Design the bottom panel of a machine's stand. The controller stands on it in a plastic cradle.

- Datum: middle of the stand, front face of the front posts, top of the base rails.
- The posts' inner faces are 160 mm to either side. The panel slides in between them from the front, once the frame is welded.
- Two 30 mm wide rails run across, centred 55 mm ahead and 250 mm back. Each has M5 threads 149 mm to either side. A third rail, 400 to 430 mm back, gives support only.
- The front door's foot reaches to 65 mm ahead of the datum. The stand ends 430 mm back.
- Controller and cradle weigh 5 kg. The cradle's sides stand 128 to 138 mm from the middle and reach from 54 mm ahead of the datum to 215 mm back; screw heads must stay clear of them.
- The cradle must not rock, so keep the sag under 1 mm.
- Water may drip on the panel, and it is wiped clean.
- Yearly need: 200.

Sag sets the thickness. The load stands for years, and polypropylene creeps: its modulus falls from 1,300 MPa to about 300 MPa. If the whole 49 N stood midway between the two screwed rails, 305 mm apart, a 10 mm polypropylene sheet would in time bend by 49 × 305³ / (48 × 300 × 26,600) = 3.6 mm. But the cradle's sides are stiff and bear on their ends: in front over the first rail, at the back 35 mm ahead of the second rail's middle. With half the load at the back ends, the sheet bends there by 24.5 × 270² × 35² / (3 × 300 × 26,600 × 305) = 0.3 mm. A 6 mm sheet would bend by 1.4 mm. Polypropylene takes no harm from water and needs no coating.

The panel is a plain rectangle, routed to 319 x 493 mm. Its width leaves 0.5 mm at each side to slide past the posts. It starts 63 mm ahead of the datum, just behind the door's foot, and ends flush with the back of the stand, where it lies on the third rail.

Four 5.5 mm holes match the threads in the two rails. They are countersunk from above for M5 flat heads, which end up flush. The heads are 11.2 mm across, so their edges stay about 5 mm outside the cradle's sides.

The model, in FreeCAD:

```python
"""Floor."""

import FreeCAD as App
import Part
from FreeCAD import Vector

HALF_W, DEPTH = 190, 430
STAND_W = 30
BASE_FRONT = -100
FLOOR_RAIL_Y = (BASE_FRONT + 1.5 * STAND_W, 250)
STAND_INSIDE = 2 * (HALF_W - STAND_W)
FLOOR_T, FLOOR_FRONT, FLOOR_SCREW_X = 10, -63, 149
FLAT_HEAD = 2.24  # an ISO 10642 head, in thread diameters
Z = Vector(0, 0, 1)
SIDES = (-1, 1)


def drill(shape, d, depth, along, *mouths):
    return shape.cut([Part.makeCylinder(d / 2, depth, m, along) for m in mouths])


def countersink(shape, thread, along, *mouths):
    """For ISO 10642 heads."""
    return shape.cut([
        Part.makeCone(FLAT_HEAD * thread / 2, thread / 2, 0.62 * thread, m, along)
        for m in mouths
    ])


screws = [Vector(s * FLOOR_SCREW_X, y, FLOOR_T) for s in SIDES for y in FLOOR_RAIL_Y]
floor = Part.makeBox(STAND_INSIDE - 1, DEPTH - FLOOR_FRONT, FLOOR_T,
                     Vector(0.5 - STAND_INSIDE / 2, FLOOR_FRONT, 0))
floor = drill(floor, 5.5, FLOOR_T, -Z, *screws)
floor = countersink(floor, 5, -Z, *screws)

result = floor
Part.show(result)
```
